A small flight camera, 20 mm wide, hangs between two side plates that are 2 mm thick and 22 mm apart inside. This piece carries its left side and lets it tilt by hand from level to 40° up, in a plain 18.5 mm bore in the plate. The camera is fixed by an M2 side screw 3.2 mm from the tilt axis, and some cameras have a second one 6 mm from the first. While the camera is being set, its weight turns the joint with about 0.5 N mm, and it should stay put; later its screws clamp everything. The piece must not drop out when no camera is fitted. Volume is 200 a year.

Friction has to hold the tilt before the screws do, so the plug carries its own spring. Three pips centre it in the bore. One sits on an arm 0.9 thick, cut free in the plug's rim, and is bent 0.2 on fitting. That presses with about 0.3 N, and 3 × 0.3 × 0.3 × 9.25 = 2.5 N mm of friction is five times the need.

Nylon keeps enough stiffness for such a small spring. The piece is printed on its flange, so the plug comes out round and the spring lies along the layers.

The plug is 18.2 across and 2.8 long, so it stands 0.8 inside the plate and leaves 0.2 beside the camera. A 23 mm flange, 1.4 thick, bears outside. A nose on the inner rim hooks behind the plate and keeps a bare insert in. A 2 mm recess takes the screw heads, with one round hole and one curved slot for the second screw.

The model, in CadQuery:

```python
"""Left insert."""

import math

import cadquery as cq

SIDE_T = 2
CROSS_L = 22
PRINT_PLAY = 0.3  # a printed piece on its seat
M2_PRINTED = 2.4
LEAD_IN = 0.4
SEAT_D = 18.5
CAMERA_W, CAMERA_PLAY = 20, 0.4
FLANGE_D, FLANGE_T, FLANGE_EDGE = 23, 1.4, 1
PIP_R, PIP_ANGLE, FIXED_PIP_Z, SPRUNG_PIP_Z = 0.9, 148, 0.9, 1.7
PIP_PRELOAD = 0.2  # the sprung pip is drawn this far into its seat: 0.3 N, under a quarter of the nylon's strength
SPRING_T, SPRING_GAP, SPRING_FLOOR, SPRING_ROOT, SPRING_SWEEP = 0.9, 0.55, 0.4, 100, 56
RECESS_D, RECESS_FLOOR_D, RECESS_DEPTH, RECESS_BLEND = 16, 13, 2, 1.5
CAMERA_SCREW_X, CAMERA_SCREW_PITCH, CAMERA_SLOT_START, CAMERA_SLOT_SWEEP = 3.2, 6, 175, 36  # M2 side screws; the slot takes a camera's second one
CATCH_ANGLE, CATCH_REACH, CATCH_W, CATCH_R = -32, 11.6, 5, 0.6
CATCH_GAP = 0.3


def rounded(corners):
    """A face through corners (x, y, radius)."""
    points = [c[:2] for c in corners]
    outline = cq.Sketch().polygon(points + points[:1])
    for x, y, radius in corners:
        if radius:
            outline = outline.vertices(cq.selectors.NearestToPointSelector((x, y, 0))).fillet(radius).reset()
    return outline


def curved_slot(centre, radius, start, sweep, width):
    """A round-ended slot along an arc."""
    def at(r, angle):
        a = math.radians(angle)
        return centre[0] + r * math.cos(a), centre[1] + r * math.sin(a)

    inner, outer = radius - width / 2, radius + width / 2
    middle, end = start + sweep / 2, start + sweep
    return (
        cq.Workplane("XY")
        .moveTo(*at(inner, start))
        .threePointArc(at(inner, middle), at(inner, end))
        .tangentArcPoint(at(outer, end), relative=False)
        .threePointArc(at(outer, middle), at(outer, start))
        .tangentArcPoint(at(inner, start), relative=False)
        .close()
    )


def turned(body, angle):
    """A body turned about the insert's axis."""
    return body.rotate((0, 0, 0), (0, 0, 1), angle)


plug_r, plug_l = (SEAT_D - PRINT_PLAY) / 2, SIDE_T + (CROSS_L - CAMERA_W - CAMERA_PLAY) / 2
floor = RECESS_DEPTH - FLANGE_T
part = (
    cq.Workplane("XZ")
    .placeSketch(rounded([(0, floor, 0), (RECESS_FLOOR_D / 2, floor, RECESS_BLEND), (RECESS_D / 2, -FLANGE_T, RECESS_BLEND),
                          (FLANGE_D / 2, -FLANGE_T, FLANGE_EDGE), (FLANGE_D / 2, 0, 0), (plug_r, 0, 0), (plug_r, plug_l - LEAD_IN, 0),
                          (plug_r - LEAD_IN, plug_l, 0), (0, plug_l, 0)]))
    .revolve(360, (0, 0, 0), (0, 1, 0))
)

catch = (
    cq.Workplane("XY", origin=(0, 0, SIDE_T + CATCH_GAP))
    .placeSketch(rounded([(plug_r - 1, CATCH_W / 2, 0), (plug_r - 1, -CATCH_W / 2, 0), (CATCH_REACH, 0, CATCH_R)]))
    .extrude(plug_l - SIDE_T - CATCH_GAP)
)
part = part.union(turned(catch, CATCH_ANGLE))

for k, (preload, z) in enumerate([(PIP_PRELOAD, SPRUNG_PIP_Z), (0, FIXED_PIP_Z), (0, FIXED_PIP_Z)]):
    pip = cq.Workplane("XY", origin=(-(SEAT_D / 2 + preload - PIP_R), 0, z)).sphere(PIP_R)
    part = part.union(turned(pip, PIP_ANGLE + 120 * k + 180))

back = plug_r - SPRING_T - SPRING_GAP
spring_gap = (  # the spring arm is free behind and below
    cq.Workplane("XZ")
    .polyline([(back, SPRING_FLOOR), (FLANGE_D / 2, SPRING_FLOOR), (FLANGE_D / 2, SPRING_FLOOR + SPRING_GAP),
               (back + SPRING_GAP, SPRING_FLOOR + SPRING_GAP), (back + SPRING_GAP, plug_l), (back, plug_l)])
    .close()
    .revolve(SPRING_SWEEP, (0, 0, 0), (0, 1, 0))
)
part = part.cut(turned(spring_gap, SPRING_ROOT))

tip_gap = (  # and at its tip
    cq.Workplane("XY", origin=(back, 0, SPRING_FLOOR))
    .rect(FLANGE_D / 2 - back, SPRING_GAP, centered=False)
    .extrude(plug_l)
)
part = part.cut(turned(tip_gap, SPRING_ROOT + SPRING_SWEEP))

part = part.cut(cq.Workplane("XY").moveTo(CAMERA_SCREW_X, 0).circle(M2_PRINTED / 2).extrude(plug_l))
part = part.cut(
    curved_slot((CAMERA_SCREW_X, 0), CAMERA_SCREW_PITCH, CAMERA_SLOT_START, CAMERA_SLOT_SWEEP, M2_PRINTED).extrude(plug_l)
)

result = part
```
